- Makes two glowing eyes in the dark visor of a toy robot's head, from LEDs behind it.
- Datum: the head's centre line at eye height; depths are forward from the head's middle plane.
- The visor is 1.5 mm thick and curved. Its back lies 29 mm forward at the centre, about 27.5 mm at 13.5 mm out and 24 mm at 22 mm out.
- Visor openings, centred 13.5 mm to either side: a 5.4 mm hole inside a ring slot of 8.0 to 13.6 mm diameter. A level bar 2.6 mm high splits each ring into an upper and a lower arc.
- The LED board's face is 18.6 mm forward.
- Room behind the visor: 54 mm wide, 28 mm high.
- The eyes must be evenly lit, and no mark may come loose as a small part.
- 100,000 a year.

Six separate marks would be six small parts to place and lose, so one plate carries them all. It is moulded in milky, pale blue polycarbonate, which spreads the LEDs' light and gives the colour without paint.

The plate is 1.2 mm thick and follows the visor's back with 0.1 mm left for adhesive. At 44.4 by 17 mm it reaches past both outer rings, so there is a bonding face all round them.

Dots and arcs are 0.1 to 0.2 mm smaller than their openings on every side. They stand through the visor and end 0.2 mm proud, so the eyes read as raised marks. All of them run straight forward in spite of the curve, so they enter the visor together and leave the mould in one pull. Without draft their sides, 1.8 to 2.1 mm high, and the plate's rim would drag on the steel, so both narrow toward the front by 1°. The marks have their full size 25 mm forward, where the outer end of each ring meets the plate. The tips nearest the nose lie 5.5 mm further forward, and there the draft has taken 0.1 mm off each side.

The part in build123d (millimetres):

```python
"""Eye diffuser. A milky plate behind the visor; its eyes stand through the visor and carry the light out.

The front is toward -y, and y = 0 is the head's middle plane, where its shell is split. Eye height is z = 166, not 0.
"""

import math
from functools import cache
from build123d import *

FRONT, REAR = -1, 1  # the two sides of the seam, which is the plane y = 0
WALL = 1.6
DRAFT, PIN_DRAFT = 1.0, 0.7
FAR = 50  # beyond the skin, front or back
HELMET = ((2.4, 2.4), (137, 16, 15, 15), (141.5, 23.5, 21.5, 21.5), (145, 27.7, 25, 25), (151, 32.9, 29, 29), (158, 35.9, 31.3, 31.3),
          (167, 36.9, 32.3, 32.3), (177, 36.1, 31.2, 31.2), (186, 33.1, 28, 28), (193, 28, 23.5, 23.5), (199, 20, 16.8, 16.8), (202.3, 11, 9.2, 9.2),
          (203.4, 3, 2.5, 2.5))
EYE, EYE_RADII, EYE_SPLIT = (13.5, 166), (2.6, 4.1, 6.7), 2.8  # dot, ring inside, ring outside


def tan(degrees):
    return math.tan(math.radians(degrees))


def at(spot, y):
    return Vector(spot[0], y, spot[1])


def pair(*spots):
    """Spots on the robot's left, and their twins on its right."""
    return [(side * s[0], *s[1:]) for s in spots for side in (1, -1)]


def oblong(x0, z0, x1, z1, r=0):
    return (x0, z0, r), (x1, z0, r), (x1, z1, r), (x0, z1, r)


def path(outline, grow=0.0):
    """Lines (two points) and arcs (three) round an outline of corners (x, z, radius), grown outward."""
    points = [Vector(*p[:2]) for p in outline]
    hand = math.copysign(1, sum(a.cross(b).Z for a, b in zip(points, points[1:] + points[:1])))
    corners = []
    for k, p in enumerate(points):
        u, v = (p - points[k - 1]).normalized(), (points[(k + 1) % len(points)] - p).normalized()
        turn = math.atan2(u.cross(v).Z, u.dot(v))
        out = Vector(u.Y + v.Y, -u.X - v.X).normalized() * hand
        p, r = p + out * (grow / math.cos(turn / 2)), outline[k][2] if len(outline[k]) > 2 else 0
        if r:
            r = max(r + grow * math.copysign(1, turn * hand), 0.15)
            leg = r * math.tan(abs(turn) / 2)
            corners.append([p - u * leg, p + (v - u).normalized() * (r / math.cos(turn / 2) - r), p + v * leg])
        else:
            corners.append([p])
    runs = []
    for corner, following in zip(corners, corners[1:] + corners[:1]):
        runs += [corner] * (len(corner) > 1) + [[corner[-1], following[0]]]
    return [[(p.X, p.Y) for p in run] for run in runs]


def contour(outline, y, grow=0.0):
    return Wire([(Edge.make_line if len(run) == 2 else Edge.make_three_point_arc)(*(at(p, y) for p in run)) for run in path(outline, grow)])


def prism(outline, y0, y1, grow=0.0, draft=DRAFT):
    """An outline in the x-z plane drawn out from y0 to y1; it narrows on the way by the draft."""
    if not draft:
        return Solid.extrude(Face(contour(outline, y0, grow)), (0, y1 - y0, 0))
    return Solid.make_loft([contour(outline, y0, grow), contour(outline, y1, grow - abs(y1 - y0) * tan(draft))], ruled=True)


def post(spot, d, y0, y1, draft=PIN_DRAFT):
    """A round post or core pin along y, d across at y0; it narrows toward y1 by the draft."""
    base, length = Plane(at(spot, y0), x_dir=(0.6, 0, 0.8), z_dir=(0, y1 - y0, 0)), abs(y1 - y0)
    return Solid.make_cone(d / 2, d / 2 - length * tan(draft), length, base) if draft else Solid.make_cylinder(d / 2, length, base)


def both(first, *others):
    """What several solids have in common."""
    for other in others:
        first = Compound(first.intersect(other).solids())
    return first


def less(first, *others):
    return Compound(first.cut(*others).solids())


@cache
def sections(shape, side, inset, count=22):
    """Even sections (z, x0, x1, depth, lean) on a fair curve through a smooth body's rows, moved inward by inset."""
    rows = [(r[0], r[1] - (r[4:] or (0,))[0], r[1] + (r[4:] or (0,))[0], r[2 if side == FRONT else 3]) for r in shape[1:]]
    steps = [math.hypot(b[0] - a[0], max(abs(v - u) for u, v in zip(a[1:], b[1:]))) for a, b in zip(rows, rows[1:])]
    rates = [[(v - u) / h for u, v in zip(a, b)] for a, b, h in zip(rows, rows[1:], steps)]
    inner = [[(p * k + q * h) / (h + k) for p, q in zip(a, b)] for a, b, h, k in zip(rates, rates[1:], steps, steps[1:])]
    slopes = [[1.5 * p - 0.5 * q for p, q in zip(rates[0], inner[0])], *inner, [1.5 * p - 0.5 * q for p, q in zip(rates[-1], inner[-1])]]
    out = []
    for i in range(count):
        s, k = i * sum(steps) / (count - 1), 0
        while k < len(steps) - 1 and s > steps[k]:
            s, k = s - steps[k], k + 1
        t, h = s / steps[k], steps[k]
        ends = list(zip(rows[k], rows[k + 1], slopes[k], slopes[k + 1]))
        z, *reach = [(1 + 2 * t) * (1 - t) ** 2 * a + t * (1 - t) ** 2 * h * p + t * t * (3 - 2 * t) * b + t * t * (t - 1) * h * q
                     for a, b, p, q in ends]
        rise, *spread = [6 * t * (1 - t) * (b - a) / h + (1 - t) * (1 - 3 * t) * p + t * (3 * t - 2) * q for a, b, p, q in ends]
        slants = [v / rise for v in spread]
        mean = sum(slants) / 3
        shift = inset * mean / math.hypot(1, mean)
        left, right, depth = (v + m * shift - inset * math.hypot(1, m) for v, m in zip(reach, slants))
        out.append((z + shift, -left, right, depth, tan(1.5) * depth * min(math.hypot(1, slants[1]), 4)))
    return out


def half_section(z, x0, x1, depth, lean, full, side):
    """A curve from seam to seam, between an ellipse (full = 2) and a box; it leans in from the seam for draft."""
    points = []
    for k in range(11):
        c, s = math.cos(k * math.pi / 10), abs(math.sin(k * math.pi / 10)) * (k < 10)
        size = (abs(c) ** full + s ** full) ** (1 / full)
        points.append(Vector((x0 + x1) / 2 + ((x1 - x0) / 2 - lean * s / size) * c / size, side * depth * s / size, z))
    return Edge.make_spline(points, [Vector(-lean, way * side * depth, 0) * (math.pi / 10) for way in (1, -1)], parameters=list(range(11)),
                            scale=False)


@cache
def hull(shape, side, inset=0.0):
    """The half of a smooth body on one side of the seam, with its skin moved inward by inset."""
    skin = Shell.make_loft([Wire([half_section(*row, shape[0][side == REAR], side)]) for row in sections(shape, side, inset)]).face()
    edges = skin.edges().sort_by(Axis.Z)
    chords = [Edge.make_line(edge @ 0, edge @ 1) for edge in (edges[0], edges[3])]
    flats = [Face(Wire(rim)) for rim in ([edges[0], chords[0]], [edges[3], chords[1]], [edges[1], chords[0], edges[2], chords[1]])]
    return Solid(Shell([skin, *flats])).fix()


def eye_marks(grow):
    """Dot and two ring arcs of each eye, as bars along y. They are grown at y = -10, and narrow toward the front by the draft."""
    dot, inner, outer = EYE_RADII
    marks = []
    for s in pair(EYE):
        split = oblong(-FAR, s[1] - EYE_SPLIT / 2 + grow, FAR, s[1] + EYE_SPLIT / 2 - grow)
        ring = less(post(s, 2 * (outer + grow), -10, -FAR, DRAFT), post(s, 2 * (inner - grow), -10, -FAR, -DRAFT),
                    prism(split, -10, -FAR, draft=-DRAFT))  # what parts the arcs widens toward the front
        marks += [post(s, 2 * (dot + grow), -10, -FAR, DRAFT), *ring.solids()]
    return marks


with BuildPart() as diffuser:
    # with their draft, the rim has its full size at y = -22 and the marks at y = -25
    add(both(hull(HELMET, FRONT, 2 * WALL + 0.1), prism(oblong(-22.2, EYE[1] - 8.6, 22.2, EYE[1] + 8.6, 8), -10, -FAR, 12 * tan(DRAFT))))
    add(both(Compound(eye_marks(15 * tan(DRAFT))), hull(HELMET, FRONT, WALL - 0.1)))
    add(hull(HELMET, FRONT, 2 * WALL + 1.3), mode=Mode.SUBTRACT)

result = diffuser.part
```
